A wire bundle, 4.4 mm thick, runs loose along the axis of a robot's arm tube and would slap against the wall when the arm moves. Please design something that holds it on the axis near each end.

At each place the surrounding metal has a groove of Ø75 mm, 3 mm wide, in a bore of Ø73 mm. The bundle has already been drawn through the tube when your piece goes on, and its plugs, far thicker than the bundle, are fitted. The fitter reaches in from the open end and has no room for tools. Only the bundle's own weight and jolts load it. Two go in each arm, 10,000 a year.

The piece must go round a finished harness, so a closed ring won't do. I cut a disc from 3 mm EPDM sheet, with a slit from the centre hole to the rim. It is twisted open, slipped over the wires sideways and sprung into the groove by hand.

The hole is 4 mm, slightly less than the bundle, so the rubber grips it lightly. The disc measures 75.2 mm in a 75 mm groove. That small squeeze holds it in place and closes the slit, which is only a knife cut.

Rubber suits the job because it bends to go in, spares the insulation and damps jolts. A flat shape with one hole and one cut needs only a cheap steel-rule die, where a moulded grommet would need a mould.

The model, in CadQuery:

```python
"""Upper wire support. A rubber disc, slit from the hole to the rim. It is twisted open, slipped sideways over the finished harness and sprung into the groove of a tube flange."""

import cadquery as cq

UPPER_TUBE_R = 42.5
UPPER_THROAT_R = 36.5
SUPPORT_T = 3
SUPPORT_HOLE_D = 4
SUPPORT_GROOVE = 1
SUPPORT_SQUEEZE = 0.1
SUPPORT_SLIT = 0.2  # a knife cut, which the squeeze on the rim closes

slit = cq.Workplane("XY").box(SUPPORT_SLIT, UPPER_TUBE_R, SUPPORT_T, centered=(True, False, False))

support = (
    cq.Workplane("XY")
    .circle(UPPER_THROAT_R + SUPPORT_GROOVE + SUPPORT_SQUEEZE)
    .circle(SUPPORT_HOLE_D / 2)
    .extrude(SUPPORT_T)
    .cut(slit)
)

result = support
```
